The lid of a bought hard case holds a monitor, and this panel closes the lid round it. From the lid's middle, with x to the right and y toward the hinge, the opening is 344 x 254 mm, with a ledge 4 mm wide that carries a foam gasket. M4 threads lie at (±153, ±112) and (0, ±112), and each screw has a 9 mm nylon sealing washer under its head. The monitor's body, 222.4 x 157.4 mm, passes through at (-3.5, -15), and its 231 x 166 mm bezel is sealed to the face with tape. A bracket behind carries its 0.73 kg on four M3 studs, at x = -136.5 and 129.5, y = -50 and 20. A cable pocket, 112 x 36 mm with a rim of 118 x 42 mm, goes through at (70, 104) and is taped the same way. The lid stands open in rain; 200 a year, with no money for press tools.

Everything here is an outline or a hole, so the panel is laser cut from one flat sheet, which needs no tool. 2 mm of 5052 aluminium resists rain, takes powder coat and weighs about 0.25 kg.

The outline, 342 x 252 mm with 13 mm corners, drops into the lid with 1 mm to spare all round. The monitor's opening is 223 x 158 mm, which clears the body by 0.3 mm and leaves a 4 mm land under the bezel for the tape. The pocket's opening leaves 2.8 mm under its rim.

The tightest place is above the pocket, where a strip of only 3.8 mm remains. It lies over the lid's ledge and gasket. The squeezed gasket presses it outward, and the pocket's rim, taped along its face, keeps it straight.

Six 5 mm holes give the M4 screws some play against a moulded lid. The four stud holes are 3 mm. The studs are pressed in flush before coating, so the bracket adds no screw head to the face, where only the six M4 heads show.

The part in FreeCAD (millimetres):

```python
"""Surround. Its visible face lies on z = 0; the bracket's studs stand up from its back, z = 2."""

import FreeCAD as App
import Part
from FreeCAD import Vector


def four(x, y):
    """The corners of a hole pattern about the origin."""
    return [(-x, -y), (x, -y), (x, y), (-x, y)]


SHEET_T = 2
PANEL, PANEL_CORNER = (342, 252), 13
SURROUND_SCREWS = [*four(153, 112), (0, -112), (0, 112)]
MONITOR = (231, 166)
MONITOR_AT = (-3.5, -15)
MONITOR_CUT = (MONITOR[0] - 8, MONITOR[1] - 8)
HAT_HOLE_AT = 13
YOKE_SPAN = 236
YOKE_HOLES = four(35, YOKE_SPAN / 2 + SHEET_T + HAT_HOLE_AT)
YOKE_STUDS = [(MONITOR_AT[0] - y, MONITOR_AT[1] + x) for x, y in YOKE_HOLES]
POCKET = (112, 36)
POCKET_AT = (70, 104)
POCKET_CUT = (POCKET[0] + 0.4, POCKET[1] + 0.4)


def rounded_plate(size, radius, at=(0, 0)):
    """A plate of the sheet's thickness with rounded corners, centred on a point."""
    corner = Vector(at[0] - size[0] / 2, at[1] - size[1] / 2, 0)
    plate = Part.makeBox(size[0], size[1], SHEET_T, corner)
    upright = [e for e in plate.Edges if abs(e.CenterOfMass.z - SHEET_T / 2) < 1e-6]
    return plate.makeFillet(radius, upright)


cuts = [
    rounded_plate(MONITOR_CUT, 2, MONITOR_AT),
    rounded_plate(POCKET_CUT, 5, POCKET_AT),
]
cuts += [Part.makeCylinder(2.5, SHEET_T, Vector(x, y, 0)) for x, y in SURROUND_SCREWS]
# flush under the paint
cuts += [Part.makeCylinder(1.5, SHEET_T, Vector(x, y, 0)) for x, y in YOKE_STUDS]

surround = rounded_plate(PANEL, PANEL_CORNER).cut(cuts)

result = surround
Part.show(result)
```
